The battery and motor electronics of an outdoor robot sit in a welded aluminium box with a flat screwed lid. The joint between them must keep water out to IP67. Sizes count from the middle of the box.

- Box rim: flat land, 332 x 364 mm outside, 288 x 320 mm inside.
- Lid: flat sheet, 2 mm thick, same outline.
- Screws: sixteen M5. Ten at x = ±158 with y = 0, ±87 and ±174; six at y = ±174 with x = 0 and ±79.
- Round each screw a metal ring, 9 mm across and 4 mm high, sets the gap between lid and rim.
- The lid comes off only for rare repairs.
- Quantity: 40 a year.

A thin lid on sixteen screws cannot press a hard gasket evenly, so I choose soft closed-cell sponge. It is 6 mm thick, and the rings stop the lid at 4 mm: a squeeze of one third, whatever the screw torque.

The frame covers the rim in one piece, 332 x 364 outside and 292 x 324 inside, so no joint can leak at a corner. That makes a band 20 mm wide. The sixteen holes are 9.5 mm, which drops the sponge over the 9 mm rings without pinching it.

The screws sit toward the outside of the band. An unbroken strip 7.25 mm wide remains between each hole and the inside of the box, so water that creeps in along a screw still meets the seal.

It is cut flat from sheet.

CAD program (OpenSCAD, mm):

```openscad
// Lid gasket. Closed-cell sponge, squeezed by a third.

$fn = 96;

TUB_X = 146;
TUB_Y = 162;
TUB_RIM = 20;
LID_FOAM = 6;
SPACER_RING = 9;
LID_SCREWS = concat(
    [for (s = [-1, 1], y = [-174, -87, 0, 87, 174]) [s * 158, y]],
    [for (s = [-1, 1], x = [-79, 0, 79]) [x, s * 174]]
);

// A centred rectangle, its corners rounded to r.
module rounded_rect(size, r) {
    offset(r = r)
        square([size[0] - 2 * r, size[1] - 2 * r], center = true);
}

linear_extrude(height = LID_FOAM)
    difference() {
        rounded_rect([2 * (TUB_X + TUB_RIM), 2 * (TUB_Y + TUB_RIM)], 3);
        rounded_rect([2 * TUB_X, 2 * TUB_Y], 3);
        for (at = LID_SCREWS)
            translate(at)
                circle(d = SPACER_RING + 0.5);
    }
```
